- Takes 4 W from the processor of a drone's video recorder and gives it to the air in the belly, over a ring of vents.
- Datum: the belly camera's vertical axis, at the underside of the processor's circuit board; depths count down.
- Board screws: M2.5 at x ±24, y 3.5 and 36.5.
- Processor: 17 x 17 mm, centred at (0, 20), its face 2.2 deep. It slows itself down from 80 °C. A soft thermal pad 1.5 thick goes against it and wants a light squeeze.
- The camera's plug, 11 wide, rises at (0, -4) to 2.7 deep. Its lead runs off toward -y and must stay reachable. The lead's other plug, as wide, hangs from above at (6, -29) to 4.6 deep.
- Belly wall: 14 deep at 47 mm from the axis, rising at 44° to depth 0 at 61 mm.
- Air at 40 °C, with a slight draught.
- One per aircraft, 2,000 a year.

Area is what counts with so little draught. A plate 62 x 76 mm with two 12 mm fins, less its slot and cut corners, offers about 0.0098 m² on both faces. At 10 W/m²K, 4 W warm it by 4 / (10 x 0.0098) = 41 K. That is an estimate to be tested.

In air at 40 °C the plate then reaches 81 °C. A pad of 3 W/mK adds 4 x 0.00128 / (3 x 0.000289) = 6 K, which puts the processor at 87 °C, 7 K above the point where it slows itself down. So the plate is not enough alone, and gets a better pad and a fan. A pad of 6 W/mK, just as soft, halves the 6 K to 3 K.

The belly's designer is asked for the fan: 25 x 25 x 6 mm, flat on posts behind the camera, centred at (0, 28) and from 8.5 to 14.5 deep. There it clears the plate by 3.5 mm, and blows up at it at 1.5 m/s. It needs a guard underneath, to keep the camera's lead out of its blades. The designer of the recorder's board is asked for an outlet of 5 V and 0.1 A to run it.

Over the fan's own 0.000625 m² such air takes up about 40 W/m²K in place of 10, and over the 0.0009 m² of plate round it about 20. That adds 30 x 0.000625 + 10 x 0.0009 = 0.028 W/K to the plate's 10 x 0.0098 = 0.098 W/K. The 4 W then warm the plate by 4 / 0.126 = 32 K, and the processor should stay near 40 + 32 + 3 = 75 °C, 5 K below the point where it slows itself down. That is to be tested too.

Sheet aluminium 1.52 mm thick, laser-cut and bent, gives this without a mould. The 5052-H32 grade takes the 1.6 mm inside bend radius, and black anodising helps it radiate.

Four 4.2 mm holes take press-in standoffs 5 mm long. They hold the plate 5 - 1.52 = 3.48 mm under the board. That leaves 1.28 mm at the processor and squeezes the pad by 15%. The holes' edges lie only 1.8 mm from where the bends begin, less than two sheet thicknesses, and bending can pull them out of round. So they are laser-cut at 1.5 mm, and drilled to 4.2 mm after bending. The model shows them at their finished size.

A slot 28 mm wide, open toward -y, lets the camera's plug rise through the plate and its lead leave sideways. It ends at y = 2, short of the processor. The fins point down into the air, and their ends are cut back by 14 x 8.5 mm where the belly wall rises.

The model, in FreeCAD:

```python
"""Heat spreader."""

import FreeCAD as App
import Part
from FreeCAD import Vector

MODULE_Y = 20
MODULE_HOLES = (24, 16.5)
CLINCH_D = 4.2  # laser-cut at 1.5, and drilled to this size after bending
SPREADER_T, SPREADER_W, SPREADER_FRONT, SPREADER_REAR, SPREADER_FIN, SPREADER_BEND_R = 1.52, 62, -34, 42, 12, 1.6
SPREADER_SLOT_W, SPREADER_SLOT_END, SPREADER_SLOT_R, FIN_CUT = 28, 2, 3, (14, 8.5)


def corners(x, y):
    return [(x, y), (-x, y), (-x, -y), (x, -y)]


MODULE_SCREWS = [Vector(x, MODULE_Y + y, 0) for x, y in corners(*MODULE_HOLES)]


def make_bend_block(width, z, radius):
    """A block as long as the spreader, from z up, with its two long lower edges rounded."""
    block = Part.makeBox(width, SPREADER_REAR - SPREADER_FRONT, SPREADER_FIN, Vector(-width / 2, SPREADER_FRONT, z))
    edges = [e for e in block.Edges if abs(e.CenterOfMass.z - z) < 1e-6 and abs(e.CenterOfMass.x) > 1]
    return block.makeFillet(radius, edges)


def make_heat_spreader():
    """A plate with two fins bent up, slotted for the belly camera's lead; it hangs upside down, with its fins cut back to the belly.

    z = 0 is the face toward the processor, 3.48 below the brief's datum, and z counts down from there."""
    run, drop = FIN_CUT
    outside = make_bend_block(SPREADER_W, 0, SPREADER_BEND_R + SPREADER_T)
    inside = make_bend_block(SPREADER_W - 2 * SPREADER_T, SPREADER_T, SPREADER_BEND_R)
    spreader = outside.cut(inside)

    for end, inward in ((SPREADER_FRONT, run), (SPREADER_REAR, -run)):
        points = [(end, SPREADER_FIN - drop), (end + inward, SPREADER_FIN), (end, SPREADER_FIN)]
        outline = Part.makePolygon([Vector(-SPREADER_W, y, z) for y, z in points + points[:1]])
        spreader = spreader.cut(Part.Face(outline).extrude(Vector(2 * SPREADER_W, 0, 0)))

    length = SPREADER_REAR - SPREADER_FRONT
    slot = Part.makeBox(SPREADER_SLOT_W, length, SPREADER_T, Vector(-SPREADER_SLOT_W / 2, SPREADER_SLOT_END - length, 0))
    upright = [e for e in slot.Edges if abs(e.CenterOfMass.z - SPREADER_T / 2) < 1e-6]
    spreader = spreader.cut(slot.makeFillet(SPREADER_SLOT_R, upright))
    for screw in MODULE_SCREWS:
        spreader = spreader.cut(Part.makeCylinder(CLINCH_D / 2, SPREADER_T, screw))
    return spreader.removeSplitter()


result = make_heat_spreader()
Part.show(result)
```
